The flank of a brick-built toy armoured car shows bare beams and pin ends. A cover should hide them and look like a vented armour box. One piece must serve both sides, turned round.

Datum: midway between its two fixing points, which lie 16 mm apart along the car.
- Fixing: standard 4.98 mm friction pins, pointing outward from a beam whose outer face is 4.1 mm inboard of the datum. Their 5.9 mm collars stand 0.8 mm out of that face and need room. Their 5.3 mm lips begin 3.1 mm outboard of the datum and need a counterbore to catch in.
- Below and at both ends a panel's edge curves round it at 33.4 mm radius, centred 12.4 mm above the datum.
- The car's width limit lies 32 mm outboard.
- A child may lift the 475 g car by it, 4.7 N, or knock it with 5 N.
- No tools to fit or remove.
- 100,000 a year.

This is a visible shell, so I mould it in ABS with a skin of about 1.3 mm, and 1.7 mm at the ends, open below and inboard.

It is symmetrical end to end, so one mould covers both sides. The top is 40 mm long and the foot 45 mm. The lowest corners lie 32.1 mm from the centre of the panel's curve, which leaves 1.3 mm. The outer face slopes out to 20 mm, 12 mm inside the width limit.

Two solid bosses carry the pin holes, 16 mm apart, so the cover can't turn under a lifting hand. Each hole has a round counterbore inboard. The one for the lip is a groove open downward, so the core forms it as the mould opens.

Three slanted grooves on each end suggest vents. They are only 0.6 mm deep, so the skin stays closed, and the slides that shape the ends form them. The inside corners of the hollow are rounded to 0.65 mm.

The part in build123d (millimetres):

```python
"""Side cover. About the point midway between its two pin holes; each end has slanted vent grooves."""

import functools
import math
from build123d import *

PITCH = 8
BEAM_W, BEAM_T = 7.5, 7.8
FACE = BEAM_T / 2
DRAFT = 0.7
INSIDE_R = 0.65
HOLE_D, CBORE_D, CBORE_DEPTH = 4.9, 6.1, 0.8
GRIP = 2.6
LIP_ROOM_R = 2.8
SKIN_T = 1.3
COVER_PROFILE = [(3.8, 3.8), (-12, 3.8), (-20, -8.3), (-19.6, -10.5), (-12, -10.5), (3.8, -3.75)]
COVER_TOP_L, COVER_FOOT_L, COVER_VENTS, VENT_DEPTH = 40, 45, 3, 0.6
HIGH = (Align.CENTER, Align.CENTER, Align.MAX)


@functools.cache
def pin_hole():
    """A pin hole along z with a counterbore at each end for lip and collar."""
    r, floor = HOLE_D / 2, FACE - CBORE_DEPTH
    half = [(r, GRIP), (r + 0.05, floor), (CBORE_D / 2 - 0.05, floor), (CBORE_D / 2, PITCH / 2), (0, PITCH / 2)]
    with BuildPart() as hole:
        with BuildSketch(Plane.XZ):
            Polygon(*[(x, -z) for x, z in reversed(half)], *half, align=None)
        revolve(axis=Axis.Z)
    return hole.part


@functools.cache
def half_pin_hole():
    """Only the upper half of a pin hole."""
    return pin_hole().split(Plane.XY)


def rounded_room(room, mouth=Axis.Z, radius=INSIDE_R):
    """A hollow with all its corners rounded but those of its mouth, the lowest face along that axis."""
    return room.fillet(radius, room.edges() - [edge for face in room.faces().group_by(mouth)[0] for edge in face.edges()])


def side_hole(at, lip_groove=True):
    """Cuts a pin hole square to the pull, its counterbore toward local +z; the far counterbore is a groove that runs along the pull."""
    floor = FACE - CBORE_DEPTH
    add(at * half_pin_hole(), mode=Mode.SUBTRACT)
    with Locations(at):
        Cylinder(HOLE_D / 2, PITCH / 2, align=HIGH, mode=Mode.SUBTRACT)
    if lip_groove:
        centre = at * Pos(0, 0, -floor - CBORE_DEPTH)
        with BuildSketch(Plane((centre.position.X, centre.position.Y, centre.position.Z + (FACE + 0.1 if lip_groove == "through" else LIP_ROOM_R)))) as groove:
            Rectangle(CBORE_D, 2 * CBORE_DEPTH)
        extrude(groove.sketch, amount=-PITCH - 1, taper=-DRAFT, mode=Mode.SUBTRACT)


def round_bottom(length, width, top, axis):
    """A drafted block that hangs from z = top, its underside rounded about x or y at z = 0."""
    with BuildPart() as block:
        with BuildSketch(Plane.XY.offset(top)):
            Rectangle(length, width)
        extrude(amount=-top - FACE, taper=DRAFT)
        with BuildSketch(Plane.XZ if axis == "y" else Plane.YZ):
            SlotCenterToCenter(max(length - BEAM_W, 0.2) if axis == "y" else 0.2, BEAM_W)
            Rectangle(2 * length + width, top + 1, align=(Align.CENTER, Align.MIN))
        extrude(amount=length + width, both=True, mode=Mode.INTERSECT)
    return block.part


def cover_body(wall=0.0):
    """The side cover's outer shape, or with a wall the room inside it, which is open below and inboard."""
    (y0, top), (y1, _), (y2, z2), (_, foot) = COVER_PROFILE[:4]
    room = [(y0 + 1, top - wall), (y1 + 0.55 * wall, top - wall), (y2 + 1.2 * wall, z2), (y2 + 1.2 * wall, foot - 1), (y0 + 1, foot - 1)]
    lean = (COVER_FOOT_L - COVER_TOP_L) / 2 / (top - foot)
    with BuildPart() as body:
        with BuildSketch(Plane.YZ):
            Polygon(*(room if wall else COVER_PROFILE), align=None)
        extrude(amount=COVER_FOOT_L, both=True)
        with BuildSketch(Plane.XZ):
            ends = [(COVER_TOP_L / 2 + lean * (top - z) - 1.3 * wall, z) for z in (foot - 2, top + 1)]
            Polygon(*ends, *[(-x, z) for x, z in reversed(ends)], align=None)
        extrude(amount=4 * PITCH, both=True, mode=Mode.INTERSECT)
    return body.part


(_, top), (y1, _), (y2, z2) = COVER_PROFILE[:3]
slant = math.degrees(math.atan2(top - z2, y1 - y2))
with BuildPart() as cover:
    add(cover_body())
    add(rounded_room(cover_body(SKIN_T)), mode=Mode.SUBTRACT)
    with BuildSketch(Plane.YZ) as vents:
        with Locations(*[(y1 - 0.2 + 3.4 * k, -2 + 0.3 * k) for k in range(COVER_VENTS)]):
            Rectangle(9.5, 1.7, rotation=slant)
    through = extrude(vents.sketch, amount=COVER_FOOT_L, both=True, mode=Mode.PRIVATE)
    for s in (1, -1):
        add((through & Pos(s * COVER_FOOT_L / 2) * Box(PITCH * 2, 6 * PITCH, 6 * PITCH, mode=Mode.PRIVATE)) - Pos(-s * VENT_DEPTH) * cover_body(), mode=Mode.SUBTRACT)
    for s in (1, -1):
        add(Pos(s * PITCH, -0.1) * round_bottom(BEAM_W, BEAM_T - 0.2, FACE - 0.5, "y"))
        side_hole(Location((s * PITCH, 0, 0), (-90, 0, 0)))

result = cover.part
```
